The back and fingers of a toy robot's left hand, which holds a 20 g accessory and rolls at the wrist. Datum: wrist face; x aft, y up, z from the palm side to the back; mm.

- Forearm: two shells close on the wrist, on a vertical axis at z 8.5. Their end wall is 1.5 thick with a 10.5 opening. An O-ring, 8 bore and 1.5 cord, brakes the roll.
- Palm: a separate plate 1.3 thick closes the open side. It forms the front half of the wrist and of the thumb's bearing, and has a 2.4 hole at (2, -18.6) in a seat that ends at z 15.9. The head of a 2.2 x 6.5 tapping screw bears in it at z 14.6.
- Thumb: 3.0 stubs on an axis at y -7.5, z 7.7, from x -9.2 to -0.4. Its body is 5.6 wide about x -4.8, and a tail, 3.2 thick, reaches 6.5 toward the back. An O-ring on each stub, 3 bore and 1 cord, lies in a recess 0.55 deep in the body's side and brakes it against the sides of its bearing. This piece stops it when closed.
- Appearance: four curled fingers.
- Five drops from 850 mm.
- 200,000 a year.

Fixed fingers let the whole back of the hand be one shell, open toward the palm, that leaves its mould in one pull. ABS with 1.5 mm walls suits the drops. Three grooves, 0.4 mm deep, divide the curl into four fingers without thin, separate tips.

The wrist is half a peg: an 8.1 mm neck between flanges of 12.4 and 12.6 mm. In the 10.5 mm opening that leaves (10.5 - 8.1) / 2 = 1.2 mm for the 1.5 mm cord, a squeeze of one fifth. The upper flange is wider than the opening and keeps the hand on, and the squeezed ring round both halves holds hand and palm together at the top. One boss with a pilot hole, ending at z 15.9, then suffices for the palm.

Ribs on each side of the thumb carry the back half of a 3.2 mm bore, 0.2 mm over the stubs. They stand some 6 mm apart there, which leaves (6 - 5.6) / 2 + 0.55 = 0.75 mm for each 1 mm cord, a squeeze of a quarter. A cross rib above the tail stops the closing thumb, and a second rib braces it against a child's push.

The bearing rib ahead of the thumb stands clear of the side wall. If it filled the room up to that wall, the two would make a solid some 4 mm thick beside walls of 1.5 mm. That would leave a sink in the raised plate and take about (4 / 1.5)² = 7 times as long to cool. So the rib is 0.9 mm thick at the thumb's axis, from x -8.75 to -7.85. The gap between it and the wall, some 1.3 mm wide there and 0.8 mm at its floor, is cored from the palm side, and the cross rib ties the two together.

Three slits in the back and a raised plate on each side are decoration.

The model, in build123d:

```python
"""Left hand."""

import math
from functools import cache
from build123d import *

WALL = 1.5
DRAFT = 1.0
PAST = 2.5  # a half body runs on this far past its parting, and is trimmed there
PILOT_D = 1.8
BOSS_D = 4.6
SPIGOT = 1.0
PLAY = 0.2
HAND_PROFILE = [(0, 0, 0.3, 0), (-0.6, 17.5, 0.4, 0.5), (-12, 25.6, 0.2, 1), (-23, 24, -0.3, 0.9), (-31.2, 17.6, -0.6, 0.6), (-32.4, 0, -0.5, 0)]
HAND_ROWS = [(-11.8, 0.03, 2), (-9, 0.02, 0), (-3, 0, -0.3)]
HAND_IN, HAND_INSIDE = 8.5, 9.6
PALM = [(3.5, -1.8), (0.5, -5.3), (11.5, -14.5), (12.6, -23.2), (5.5, -25), (3.3, -29.2), (6, -32.2)]  # (depth, height)
PALM_T, PALM_SCREW, PALM_SEAT = 1.3, (2, -18.6), 14.6
FINGER_GAPS = (-5, 0, 5)
HAND_SLITS = [((x, -8.6), (x, -15)) for x in (-4.6, 0, 4.6)]
HAND_PLATE, HAND_RISE = [(-2, -1.5, 0), (16, -2, 1), (21.5, -11, 1.5), (9, -12.5, 0), (-2, -12.8, 0)], 0.45  # raised on each side of the hand, like the knuckle: (depth, height)
KNUCKLE_AT, KNUCKLE_D = (16.3, -22.6), 6
WRIST_D, WRIST_FLANGE, WRIST_BORE = 8.1, 12.6, 4.4
WRIST_GROOVE = 1.78
WRIST_TOP = 3.3
THUMB_PIVOT, THUMB_X, THUMB_HALF, THUMB_STUB, THUMB_TAIL = (7.7, -7.5), -4.8, 2.8, 3, (6.5, 1.6)
THUMB_FORK = THUMB_HALF + 0.25


def curve_through(frame):
    """The smooth curve that a frame of points pulls into shape."""
    degree = min(3, len(frame) - 1)
    spans = len(frame) - degree
    return Edge.make_bspline(frame, [0] * degree + list(range(spans + 1)) + [spans] * degree, degree)


def eased(frame, t):
    """The point at t (0 to 1) on that curve."""
    degree = min(3, len(frame) - 1)
    spans = len(frame) - degree
    knots = [0] * degree + list(range(spans + 1)) + [spans] * degree
    k = min(int(t * spans), spans - 1)
    points = list(frame[k:k + degree + 1])
    for r in range(1, degree + 1):
        for j in range(degree, r - 1, -1):
            share = (t * spans - knots[j + k]) / (knots[j + k + degree + 1 - r] - knots[j + k])
            points[j] = points[j - 1] * (1 - share) + points[j] * share
    return points[degree]


def sunk(point, normals, depth):
    """The point that lies depth behind each of the facets that meet there."""
    mean = sum(normals, Vector()).normalized()
    a, b, c = (sum((n * n.dot(e) for n in normals), e * 0.08) for e in (Vector(1, 0, 0), Vector(0, 1, 0), Vector(0, 0, 1)))
    goal = sum(normals, mean * 0.08) * -depth
    return point + Vector(goal.dot(b.cross(c)), a.dot(goal.cross(c)), a.dot(b.cross(goal))) / a.dot(b.cross(c))


def hull(rings, wall=0.0, creases=(), blends=None):
    """Half of a sculpted body, lofted along Y through rings of points that run from rim to rim, and carried on past the parting.
    wall: how far inside the skin (outside, if negative); creases: rings with a sharp edge; blends: each ring's corner size, if it has facets."""
    net = [[Vector(p) for p in ring] for ring in rings]
    last, width = len(net) - 1, len(net[0])
    if wall:
        facet = {(i, j): (net[i + 1][j + 1] - net[i][j]).cross(net[i + 1][j] - net[i][j + 1]).normalized() for i in range(last) for j in range(width - 1)}
        ends = {i: (net[i][width // 2] - net[i][0]).cross(net[i][-1] - net[i][0]).normalized() * way for i, way in ((0, -1), (last, 1))}
        moved = [[sunk(p, [facet[k] for k in ((i - 1, j - 1), (i - 1, j), (i, j - 1), (i, j)) if k in facet] + [ends[i]] * 2 if i in ends else
                       [facet[k] for k in ((i - 1, j - 1), (i - 1, j), (i, j - 1), (i, j)) if k in facet], wall) for j, p in enumerate(ring)] for i, ring in enumerate(net)]
        for i, normal in ends.items():
            moved[i] = [p - normal * ((p - net[i][0]).dot(normal) + wall) for p in moved[i]]
        net = moved
    frames, past = [], PAST + wall / 2
    for i, ring in enumerate(net):
        frame = ring[1:-1]
        if blends:
            size = max(blends[i] - wall / 3, 0.4)
            frame = [b + (q - b) * min(size / max((q - b).length, 0.01), 0.33) for a, b, c in zip(ring, ring[1:], ring[2:]) for q in (a, b, c)]
        rim = lambda p, q, z: p + (q - p) * ((z - p.Z) / (q.Z - p.Z))
        frames.append([rim(ring[0], ring[1], -past), rim(ring[0], ring[1], 0), *frame, rim(ring[-1], ring[-2], 0), rim(ring[-1], ring[-2], -past)])
    wire = lambda frame: Wire([curve_through(frame), Edge.make_line(frame[-1], frame[0])])
    faces, marks = [Face(wire(frames[0])), Face(wire(frames[-1]))], [0, *creases, last]
    for a, b in zip(marks, marks[1:]):
        steps = 1 if b - a == 1 else 2 * (b - a) + 2
        faces += Shell.make_loft([wire([eased(column, k / steps) for column in zip(*frames[a:b + 1])]) for k in range(steps + 1)]).faces()
    return Solid(Shell(faces)).fix()


def ring(y, points, lean=0.0):
    """A ring at height y through (x, z) points; lean tilts it for draft."""
    return [(x, y + lean * z, z) for x, z in points]


def outline(corners, z=0.0, inset=0.0, r=0.0):
    """A closed outline at height z, set in by inset. A corner is (x, y), rounded by r, or (x, y, its own radius)."""
    points = [Vector(c[0], c[1], z) for c in corners]
    hand = math.copysign(1, sum(a.X * b.Y - b.X * a.Y for a, b in zip(points, points[1:] + points[:1])))
    turns = []
    for corner, a, b, c in zip(corners, points[-1:] + points[:-1], points, points[1:] + points[:1]):
        u, v = (b - a).normalized(), (c - b).normalized()
        b += Vector(0, 0, hand).cross(u + v) * (inset / (1 + u.dot(v)))
        radius = corner[2] if len(corner) > 2 else r
        radius = radius and max(radius - inset * math.copysign(1, u.cross(v).Z * hand), 0.15)
        reach = radius * math.tan(math.radians(u.get_angle(v)) / 2)
        turns.append((b - u * reach, u, b + v * reach))
    edges = []
    for (start, way, end), following in zip(turns, turns[1:] + turns[:1]):
        edges += [Edge.make_tangent_arc(start, way, end)] if (end - start).length > 1e-6 else []
        edges.append(Edge.make_line(end, following[0]))
    return Wire(edges)


def stack(corners, *levels, r=0.0):
    """An outline carried through levels (z, inset)."""
    return Solid.make_loft([outline(corners, z, inset, r) for z, inset in levels], ruled=True)


def prism(corners, z0, z1, draft=DRAFT, r=0.0, inset=0.0):
    """An outline at z0, drawn to z1 and narrowing by draft degrees."""
    return stack(corners, (z0, inset), (z1, inset + abs(z1 - z0) * math.tan(math.radians(draft))), r=r)


def across(corners, x0, x1, r=0.0, inset=0.0):
    """An outline of (z, y) corners, drawn along X."""
    return Rot(0, -90, 0) * prism(corners, -x1, -x0, 0, r, inset)


def rect(x0, x1, y0, y1):
    return [(x0, y0), (x1, y0), (x1, y1), (x0, y1)]


def turned(profile, at=(0, 0)):
    """A round body about an upright axis at (x, y), from (diameter, z) steps."""
    points = [(0, 0, profile[0][1]), *((d / 2, 0, z) for d, z in profile if d), (0, 0, profile[-1][1])]
    return Pos(*at) * Solid.revolve(Face(Wire.make_polygon(points)), 360, Axis((0, 0, 0), (0, 0, 1)))


def post(at, d, z0, z1, draft=0.6):
    """A boss or core pin, d across at its tip z0 and growing by its draft toward z1."""
    return turned([(d, z0), (d + 2 * abs(z1 - z0) * math.tan(math.radians(draft)), z1)], at)


def rib(x0, x1, y0, y1, z0, z1):
    """A rib whose edge stands at z0 and which thickens toward its root z1."""
    return prism(rect(x0, x1, y0, y1), z0, z1, -0.6)


def slot(a, b, width):
    """The corners of a round-ended slot from a to b."""
    way = (Vector(*b) - Vector(*a)).normalized() * (width / 2)
    side = Vector(-way.Y, way.X)
    return [(p.X, p.Y, width * 0.48) for p in (Vector(*a) - way - side, Vector(*b) + way - side, Vector(*b) + way + side, Vector(*a) - way + side)]


def along_x(profile, y=0.0, z=0.0):
    """A round body about an axis along X, from (diameter, x) steps."""
    return Pos(0, y, z) * Rot(0, 90, 0) * Rot(0, 0, 20) * turned(profile)


def along_y(profile):
    return Rot(-90, 0, 0) * Rot(0, 0, 70) * turned(profile)


def boss(at, tip=-SPIGOT, root=40):
    return post(at, BOSS_D, tip, root)


def pilot(at, tip, end, d=PILOT_D):
    """The hole for a tapping screw, with a lead-in and its core pin's draft."""
    return turned([(d + 0.5, tip - 0.5), (d + 0.5, tip), (d, tip + 0.3), (d - 0.021 * (end - tip), end)], at)


@cache
def hand_hull(wall=0.0):
    """Lofted fore and aft, from the wrist over the knuckles to the finger tips."""
    rings = [ring(x, [(-y + cut * dy, z - cut * dz) for y, z, dy, dz in HAND_PROFILE], lean) for x, lean, cut in HAND_ROWS + [(-x, -lean, cut) for x, lean, cut in HAND_ROWS[::-1]]]
    return Rot(0, 0, -90) * hull(rings, wall, (1, len(rings) - 2), [2.5] * len(rings))


def grip(inset=0.0, half=60.0):
    """All that lies on the open side of the curled hand, and inset beyond it."""
    (top, _), (tip, _) = PALM[0], PALM[-1]
    return across([(-20, 40, 0), (top, 40, 0), *((z, y, 1.6) for z, y in PALM), (tip, -70, 0), (-20, -70, 0)], -half, half, inset=-inset)


def palm_plan(grown=0.0):
    return prism(rect(-HAND_INSIDE - 0.2, HAND_INSIDE + 0.2, -29.75, 6), -4, 20, 1.6, 1.2, -grown)


def palm_room():
    """The palm lies let into the hand, with its wrist wall and the cheeks beside the thumb."""
    z, y = THUMB_PIVOT
    frame = across([(-4, 5), (HAND_IN, 5), (HAND_IN, -1.95), (z, -2), (z, y - 4.5), (-4, y - 4.5)], -20, 20)
    return ((grip(PALM_T + 0.05) + frame) & palm_plan(0.15)).solid()


def wrist_peg():
    """One half is on the hand and the other on the palm, so that the forearm holds the two together."""
    return Pos(0, 0, HAND_IN) * along_y([(WRIST_FLANGE - 0.2, -1.3), (WRIST_FLANGE - 0.2, -0.06), (WRIST_D, 0), (WRIST_D, WRIST_GROOVE - 0.04), (WRIST_FLANGE, WRIST_GROOVE),
                                         (WRIST_FLANGE, WRIST_TOP - 0.3), (WRIST_FLANGE - 0.6, WRIST_TOP - 0.1), (WRIST_BORE, WRIST_TOP)])


def wrist_bore(grown=0.0):
    return Pos(0, 0, HAND_IN) * along_y([(0.5, -0.2 - grown), (WRIST_BORE + 2 * grown, -0.1 - grown), (WRIST_BORE + 2 * grown, WRIST_TOP + 1)])


def thumb_seat():
    """The bore for the thumb's stubs: half of it in the hand, and half in the palm."""
    z, y = THUMB_PIVOT
    return along_x([(THUMB_STUB + PLAY, -HAND_INSIDE), (THUMB_STUB + PLAY, THUMB_X + THUMB_FORK + 2)], y, z)


@cache
def hand():
    z, y = THUMB_PIVOT
    (depth, level), r, thick = KNUCKLE_AT, KNUCKLE_D / 2, THUMB_TAIL[1]
    left, right = THUMB_X - THUMB_FORK, THUMB_X + THUMB_FORK
    knuckle = [(3, level - r - 0.3, 0), (depth + r, level - r, r - 0.1), (depth + r, level + r, r - 0.1), (3, level + r + 0.3, 0)]
    with BuildPart() as room:
        add(hand_hull(WALL))
        add([rib(left - 0.9, left, y - 3, 1, z - 1, 30), rib(right, right + 1.1, y - 3, 1, 1, 30), boss(PALM_SCREW, PALM_SEAT + 1.3),
             rib(-13, right + 0.5, y + thick + 0.03, y + thick + 1.1, z + 4.2, 30), rib(THUMB_X - 0.55, THUMB_X + 0.55, y + thick + 0.6, 1, z + 4.4, 30)], mode=Mode.SUBTRACT)  # the thumb's bearings, the front one clear of the side wall, and its braced stop
    with BuildPart() as grooves:
        add([prism(rect(x - 0.5, x + 0.5, -40, -20), 30, -2, 0.5) for x in FINGER_GAPS])
        add(hand_hull(0.4), mode=Mode.SUBTRACT)
    with BuildPart() as back:
        add([hand_hull(), *(across(plate, -20, 20) & hand_hull(-HAND_RISE) for plate in (HAND_PLATE, knuckle))])
        add(room.part, mode=Mode.SUBTRACT)
        add(wrist_peg())
        add([grip(), palm_room()], mode=Mode.SUBTRACT)
        add([grooves.part, thumb_seat(), wrist_bore(), pilot(PALM_SCREW, PALM_SEAT + 1.3, 23.4), *(prism(slot(a, b, 1.1), 30, 19, 0) for a, b in HAND_SLITS)], mode=Mode.SUBTRACT)
    return back.part


result = hand()
```
